- Gives a motor's rotor metal that can be drilled away to balance it; one ring at each end.
- It sits on a ground steel shaft seat, 45.06 mm across, in a 6 mm space between a 52 mm shaft collar and the rotor core's end face.
- Samarium-cobalt magnets lie round the core, from 97.6 to 105.6 mm across, and end flush with its face. Their flux must not be bridged.
- The rotor is pushed through a 108 mm stator bore, and its outside is 106.4 mm.
- 2,000 rpm, up to 120 C. The ring must not loosen or turn.
- About 40 g mm of imbalance is expected before drilling.
- 6,000 a year, two per motor.

Steel beside the magnets' ends would short their flux, so the ring is aluminium, turned from hollow bar and parted off.

Aluminium outgrows the steel shaft by about 45 x 11.5e-6 x 100 = 0.05 mm at 120 C. The bore is therefore 44.97 mm, 0.09 mm tight when cold, and held to +0/-0.025. About 0.04 mm of grip is left when hot. The ring is warmed to go on.

It fills the 6 mm space. At 104 mm across it puts the drilled metal far out yet stays inside the rotor's 106.4 mm. One 8 mm hole, 5 deep, at radius 46 removes 0.68 g, or 31 g mm, so two holes deal with the expected imbalance. They are cut flat-bottomed, with an end mill, and leave 1 mm of floor; a common drill's point would reach 2.4 mm deeper, through the ring and into the core. All edges have 0.5 mm chamfers.

CAD program (OpenSCAD, mm):

```openscad
// Balance ring.

$fn = 192;

LEAD_IN = 0.5;
SHRINK_FIT = 0.06;
RING_FIT = 0.09;
RING_D = 104;
RING_T = 6;
CORE_SEAT_D = 45;

RING_BORE = CORE_SEAT_D + SHRINK_FIT - RING_FIT;

module ring(bore, outside, length, lead_in) {
    ri = bore / 2;
    ro = outside / 2;
    rotate_extrude()
        polygon([
            [ri + lead_in, 0],
            [ro - lead_in, 0],
            [ro, lead_in],
            [ro, length - lead_in],
            [ro - lead_in, length],
            [ri + lead_in, length],
            [ri, length - lead_in],
            [ri, lead_in]
        ]);
}

ring(RING_BORE, RING_D, RING_T, LEAD_IN);
```
